- One piece a year, for a club's demonstration robot used indoors.
- It is the upper floor of the robot. It carries a controller board and a receiver mast, and people must see the working circuit board below through or past it.
- Positions are from the deck's centre, x forward, in mm.
- Four M4 rods at (±74, ±52.5) hold it between nuts with 12 mm washers.
- The controller board, 36 × 90 mm and centred at (62.5, 0), stands on M3 screws at (48.5, ±41) and (76.5, ±41), with 9 mm washers under the deck.
- The mast stands on one M3 screw at (0, 0).
- People lift the whole robot, 585 g, by the mast: 5.7 N upward at the centre.
- The robot's storage box is 200 × 200 mm inside.

The view of the circuits decides the material: clear acrylic, which a laser cuts with a clean edge and all holes in one pass.

The outline is 165 × 122 mm. That leaves 2.5 mm outside the rod washers and 2 mm in front of the controller board.

Lifting by the mast is the main load. Treated as a beam over the 148 mm rod span, a 3 mm sheet sees 5.7 × 148 / 4 / 183 = 1.2 MPa and bends about 0.5 mm. That is low enough for a brittle plastic with holes in it.

Clearance holes are 4.5 mm for the rods and 3.4 mm for the M3 screws, so no thread bears on the acrylic and small errors between the rods don't wedge it. The plate's corners have a 0.5 mm radius. There is one spare 5.5 mm hole near the rear edge.

CAD program (FreeCAD, mm):

```python
"""Deck."""

import FreeCAD as App
import Part
from FreeCAD import Vector

M3_HOLE, M4_HOLE = 3.4, 4.5
PLATE_L, PLATE_W, PLATE_R = 165, 122, 0.5
DECK_T = 3
ROD_X = 74
ROD_Y = 52.5
SPARE_HOLE_X, SPARE_HOLE_D = -71, 5.5
CONTROLLER_X = 62.5
CONTROLLER_SCREW_X = 14
CONTROLLER_SCREW_Y = 41


def corners(x, y):
    return [(-x, -y), (x, -y), (x, y), (-x, y)]


RODS = corners(ROD_X, ROD_Y)
CONTROLLER_SCREWS = corners(CONTROLLER_SCREW_X, CONTROLLER_SCREW_Y)
DECK_SCREWS = [(CONTROLLER_X + x, y) for x, y in CONTROLLER_SCREWS] + [(0, 0)]
DECK_HOLES = {M3_HOLE: DECK_SCREWS, M4_HOLE: RODS, SPARE_HOLE_D: [(SPARE_HOLE_X, 0)]}
length = PLATE_L
width = PLATE_W
thickness = DECK_T
holes = DECK_HOLES

part = Part.makeBox(length, width, thickness, Vector(-length / 2, -width / 2, 0))
upright_edges = [e for e in part.Edges if abs(e.CenterOfMass.z - thickness / 2) < 1e-6]
part = part.makeFillet(PLATE_R, upright_edges)

for d, places in holes.items():
    for x, y in places:
        part = part.cut(Part.makeCylinder(d / 2, thickness + 2, Vector(x, y, -1)))

result = part
Part.show(result)
```
